Water must stay out of a camera box at IP68, from -10 to +50 °C. Design the seal between its printed nylon body and its flat metal cover; 40 a year.

Measure from the centre of the joint. The body's rim is 106 x 62 mm outside, with 10 mm corner radii, and 2.5 mm wide. Four round bosses, 13 mm across, join the rim's corners at ±45 and ±23 mm. In the middle of each a 7 mm post stands 2 mm above the rim and meets the cover, so the closed gap is always 2 mm. An M3 screw passes down each post, through a plain hole in the cover that water can enter.

The cover comes off for service. The nylon rim may be slightly uneven, and should not be loaded with more than 100 N in all.

A printed rim is not flat enough for a hard seal, so this is soft closed-cell sponge. It is 3 mm thick when free; the posts stop the cover at 2 mm, which squeezes it by a third every time, however hard the screws are turned.

The ring follows the rim's full 2.5 mm width. At each corner it widens to a 13 mm disc with a 7.4 mm hole, which clears the post by 0.2 mm all round. These discs matter: water that creeps down a screw would otherwise come out inside the ring.

The area is about 1,100 mm². A soft grade that presses back with 35 kPa loads the rim with some 40 N, well under the limit.

One flat outline, knife-cut from sheet in one piece, leaves no joint that could leak.

The model, in CadQuery:

```python
"""Camera gasket. Closed-cell sponge, squeezed by a third. It rings each screw too."""

import cadquery as cq

CAMERA_W = 106
CAMERA_H = 62
CAMERA_R = 10
CAMERA_WALL = 2.5
COVER_GASKET = 3
COVER_SCREWS = (90, 46)
COVER_BOSS = 13
COVER_POST = 7


def camera_outline(inset=0):
    return (
        cq.Sketch()
        .rect(CAMERA_W - 2 * inset, CAMERA_H - 2 * inset)
        .vertices()
        .fillet(CAMERA_R - inset)
        .reset()
    )


opening = cq.Workplane("XY").placeSketch(camera_outline(CAMERA_WALL)).extrude(COVER_GASKET)

gasket = (
    cq.Workplane("XY")
    .placeSketch(camera_outline())
    .extrude(COVER_GASKET)
    .cut(opening)
    .rarray(*COVER_SCREWS, 2, 2)
    .circle(COVER_BOSS / 2)
    .extrude(COVER_GASKET)
    .rarray(*COVER_SCREWS, 2, 2)
    .circle(COVER_POST / 2 + 0.2)
    .cutBlind(COVER_GASKET)
)

result = gasket
```
